A child winds a small clockwork toy by a key on its back, and the key stays on for good.

- The winding shaft is 2 mm in diameter, knurled, and stands 6.5 mm out of a flat back wall.
- Winding takes up to 45 mN·m, between finger and thumb.
- The key turns with the shaft while the toy runs, so it must not rub on the wall.
- EN 71-1 applies: no hole in the key may admit a 5 mm rod, and fingers must not be caught between key and body.
- It may reach at most 20 mm behind the wall.
- Needed: 500,000 a year, coloured without paint.

Two flat wings give finger and thumb a hold. Their lobes are centred 7.3 mm either side of the shaft, so 45 mN·m takes 45 / 14.6 = 3 N from each, which is easy for a child. Overall the wings span 27 mm and are 1.8 mm thick, with edges rounded to 0.6 mm.

The hole in each lobe is 4.5 mm, so the 5 mm rod stays out. The hub starts 0.5 mm from the wall and the wings 2.3 mm from it: free to turn, yet too narrow for a finger. The key ends about 15 mm behind the wall.

It is moulded in ABS and parted in the plane of the wings; one slide forms the bore. That bore is 6 mm deep and 0.03 mm under the shaft's 2 mm, so the knurl bites into it. The hub is 5 mm across, which leaves 1.5 mm of wall around the press fit, and its outer end is closed.

The part in FreeCAD (millimetres):

```python
"""Key. The wings lie in the XY plane, and the bore runs along y from the origin."""

from math import sqrt
import FreeCAD as App
import Part
from FreeCAD import Vector

SHAFT_GRIP = 0.03
LEAD_IN = 0.3
KEY_SPAN = 27
KEY_T = 1.8
KEY_LOBE_R = 6.2
KEY_HUB_D, KEY_HUB_L, KEY_BORE_L, KEY_LOBE_AT = 5, 9, 6, 8
KEY_HOLE_D = 4.5  # EN 71-1 lets no hole in a winding key admit a 5 mm rod
SHAFT_D = 2

HUB_CHAMFER = 1
Y = Vector(0, 1, 0)

# Wings: two round lobes joined by a straight web
lobe = KEY_SPAN / 2 - KEY_LOBE_R
web_low = KEY_LOBE_AT - 1 - (KEY_LOBE_R + 1) / 2
web_high = KEY_LOBE_AT - 1 + (KEY_LOBE_R + 1) / 2
x_low = lobe - sqrt(KEY_LOBE_R**2 - (KEY_LOBE_AT - web_low) ** 2)
x_high = lobe - sqrt(KEY_LOBE_R**2 - (web_high - KEY_LOBE_AT) ** 2)

z = -KEY_T / 2
low_left, low_right = Vector(-x_low, web_low, z), Vector(x_low, web_low, z)
high_left, high_right = Vector(-x_high, web_high, z), Vector(x_high, web_high, z)
outline = Part.Wire([
    Part.LineSegment(low_left, low_right).toShape(),
    Part.Arc(low_right, Vector(KEY_SPAN / 2, KEY_LOBE_AT, z), high_right).toShape(),
    Part.LineSegment(high_right, high_left).toShape(),
    Part.Arc(high_left, Vector(-KEY_SPAN / 2, KEY_LOBE_AT, z), low_left).toShape(),
])
key = Part.Face(outline).extrude(Vector(0, 0, KEY_T))
for x in (-lobe - 0.5, lobe + 0.5):
    key = key.cut(Part.makeCylinder(KEY_HOLE_D / 2, KEY_T + 2, Vector(x, KEY_LOBE_AT, z - 1)))

rims = [e for e in key.Edges if abs(abs(e.CenterOfMass.z) - KEY_T / 2) < 1e-4]
key = key.makeFillet(0.6, rims)

# Hub, chamfered at its far end
hub_r = KEY_HUB_D / 2
hub = Part.makeCylinder(hub_r, KEY_HUB_L - HUB_CHAMFER, Vector(0, 0, 0), Y)
hub = hub.fuse(Part.makeCone(hub_r, hub_r - HUB_CHAMFER, HUB_CHAMFER, Vector(0, KEY_HUB_L - HUB_CHAMFER, 0), Y))
key = key.fuse(hub).removeSplitter()

# Bore, flared at its mouth
bore_r = (SHAFT_D - SHAFT_GRIP) / 2
key = key.cut(Part.makeCylinder(bore_r, KEY_BORE_L, Vector(0, 0, 0), Y))
key = key.cut(Part.makeCone(bore_r + LEAD_IN, bore_r, LEAD_IN, Vector(0, 0, 0), Y))

result = key
Part.show(result)
```
